The debris bag of a pool cleaner lies flat when empty and must open to at least 2.5 litres in the flow. Between its two side panels lie four equal layers of cloth, sewn in a zigzag: alternately along the bag's top seam and along their own lower edge. Design one layer.

- Datum: centre of the bag's inlet; x runs to the rear, y up.
- Top seam, a smooth curve through (-43, 0), (-47.5, 10), (-52, 23), (-54, 38), (-51.5, 53), (-43, 64.5), (-28, 67.5), (-8, 70), (10, 77), (29, 96), (50, 116), (72, 131), (97, 140.5), (130, 146.5), (175, 152.5), (200, 150), (220, 139.5).
- Inlet: a collar 67 mm across, which leans forward 20° and stands up through the bag's floor at y = 0. Its rim runs from (-38, 8) at the front to (24, 31) at the rear, and the bead under the rim reaches forward to (-39, 6); keep it open.
- A closure 10 mm wide starts where the top seam ends and follows (236, 121), (245, 99), (228, 75), (200, 75), (152, 69.5), (131, 58), (119, 43); stay clear.
- Four layers must fit in 3.2 mm.
- 160,000 a year.

Each layer lets the panels part by as much as it is deep, so the depth goes where the bag has height to spare. The upper edge follows the given seam, 3 mm outside it. The lower seam drops to about 90 mm below the top one near x = 98, behind the inlet, where debris collects, and the lower edge lies 3 mm outside that.

Over the front and middle of the inlet the layer is only 10 to 16 mm deep between its seams. Over the mouth its edge comes closest at the rear of the rim, 20 mm away. Down the front it is a strip that reaches 3 to 10 mm inside the seam, and passes the collar's bead with 1.6 mm to spare. Rising water and leaves therefore meet an open mouth, but folds do hang over its rear, and leaves can catch there until the flow opens them. The lower edge also stays about 12 mm from the closure's seam at (131, 58), which clears its 10 mm. At the back the layer butts against the closure's end and doesn't overlap it.

The corners of that edge are rounded, mostly at 21 to 43 mm, so that it can be sewn in one run. The cloth is 0.8 mm thick, which fills the 3.2 mm exactly with four layers. A steel-rule die cuts the outline flat, and all four layers come from the same die.

Cloth cut on the seam lines would give the stitches nothing to hold, so the outline has 3 mm outside the top seam and outside the lower one. The side panels need the same 3 mm outside the top seam, which is asked of their designer. At the closure's end the layer has no allowance, as it would overlap the closure; the seam runs 3 mm inside the edge there. The inner edge of the front strip has none either: 3 mm more would run into the collar's bead. At its foot the strip reaches only 3.4 mm inside the front seam, too little for a second seam along its inner edge. Down the front, all four layers are therefore caught in the one front seam, and the strip doesn't open. The seams along the lower edge must run on across the top of the strip to meet that front seam, or debris escapes between the layers there.

CAD program (OpenSCAD, mm):

```openscad
// Bag pleat. Four of them lie folded between the panels. The flow opens them, and the bag then holds nearly 3 litres.

$fn = 180;

CLOTH = 0.8;
TOP_SEAM = [[-43, 0], [-47.5, 10], [-52, 23], [-54, 38], [-51.5, 53], [-43, 64.5], [-28, 67.5], [-8, 70], [10, 77], [29, 96], [50, 116], [72, 131], [97, 140.5], [130, 146.5], [175, 152.5], [200, 150], [220, 139.5]];
// A third number is the radius of a rounded corner
PLEAT_FOLD = [[196, 104, 20], [140, 86, 40], [98, 48, 30], [55, 44, 40], [10, 62, 40], [-41, 56, 12], [-45.5, 26, 40], [-39.6, 0]];
ALLOWANCE = 3;  // outside the seams
// Top seam, closure's end, lower seam, then the inner edge and foot of the front strip
SIDES = concat([for (i = [2:len(TOP_SEAM)]) ALLOWANCE], [0], [for (i = [1:5]) ALLOWANCE], [0, 0, 0]);
SPAN_STEPS = 24;  // facets between two points of the top seam

function xy(p) = [p[0], p[1]];
function unit(v) = v / norm(v);

// The clockwise outline moved outward, by one amount for each side.
function outset(points, by) =
    let (n = len(points))
    [for (k = [0:n - 1])
        let (
            before = (k + n - 1) % n,
            p = xy(points[k]),
            u = unit(p - xy(points[before])),
            v = unit(xy(points[(k + 1) % n]) - p),
            turn = cross(u, v),
            q = p + (v * by[before] - u * by[k]) / turn
        )
        len(points[k]) == 3
            ? [q[0], q[1], max(points[k][2] + (by[k] + by[before]) / 2 * (turn < 0 ? 1 : -1), 0.4)]
            : q];

// Arc of radius r in the corner c between a and b.
function rounded(a, c, b, r) =
    let (
        u = unit(a - c),
        v = unit(b - c),
        half = acos(u * v) / 2,
        centre = c + unit(u + v) * r / sin(half),
        start = c + u * r / tan(half) - centre,
        from = atan2(start[1], start[0]),
        sweep = (180 - 2 * half) * sign(cross(c - a, b - c)),
        steps = max(2, ceil(abs(sweep) * $fn / 360))
    )
    [for (i = [0:steps]) centre + r * [cos(from + sweep * i / steps), sin(from + sweep * i / steps)]];

// Length along the chords up to point i.
function chord_length(p, i) = i == 0 ? 0 : chord_length(p, i - 1) + norm(p[i] - p[i - 1]);

// Slope at the first of four points, on the cubic through all four.
function end_slope(p, t) =
    let (
        a = (p[1] - p[0]) / (t[1] - t[0]),
        b = (p[2] - p[1]) / (t[2] - t[1]),
        c = (p[3] - p[2]) / (t[3] - t[2]),
        ab = (b - a) / (t[2] - t[0]),
        bc = (c - b) / (t[3] - t[1]),
        abc = (bc - ab) / (t[3] - t[0])
    )
    a + ab * (t[0] - t[1]) + abc * (t[0] - t[1]) * (t[0] - t[2]);

// Slopes that keep the curvature continuous, relaxed from the guess m with its ends held.
function slopes(p, t, m, rounds = 50) =
    rounds == 0 ? m : slopes(p, t, [
        for (i = [0:len(p) - 1])
            (i == 0 || i == len(p) - 1) ? m[i] :
                let (g = t[i] - t[i - 1], h = t[i + 1] - t[i])
                (3 * (h / g * (p[i] - p[i - 1]) + g / h * (p[i + 1] - p[i]))
                    - h * m[i - 1] - g * m[i + 1]) / (2 * (g + h))
    ], rounds - 1);

// Smooth cubic curve through the points.
function spline(p) =
    let (
        n = len(p),
        t = [for (i = [0:n - 1]) chord_length(p, i)],
        first = end_slope([for (i = [0:3]) p[i]], [for (i = [0:3]) t[i]]),
        last = end_slope([for (i = [1:4]) p[n - i]], [for (i = [1:4]) t[n - i]]),
        m = slopes(p, t, [for (i = [0:n - 1]) i == 0 ? first : i == n - 1 ? last : [0, 0]])
    )
    concat(
        [for (i = [0:n - 2], j = [0:SPAN_STEPS - 1])
            let (x = j / SPAN_STEPS, y = 1 - x, h = t[i + 1] - t[i])
            p[i] * (1 + 2 * x) * y * y + p[i + 1] * x * x * (3 - 2 * x)
                + h * x * y * (m[i] * y - m[i + 1] * x)],
        [p[n - 1]]
    );

module pleat() {
    outline = outset(concat(TOP_SEAM, PLEAT_FOLD), SIDES);
    n = len(outline);
    seam = len(TOP_SEAM);

    linear_extrude(height = CLOTH)
        polygon(concat(
            spline([for (k = [0:seam - 1]) outline[k]]),
            [for (k = [seam:n - 2])
                each rounded(xy(outline[k - 1]), xy(outline[k]), xy(outline[k + 1]), outline[k][2])],
            [outline[n - 1]]
        ));
}

pleat();
```
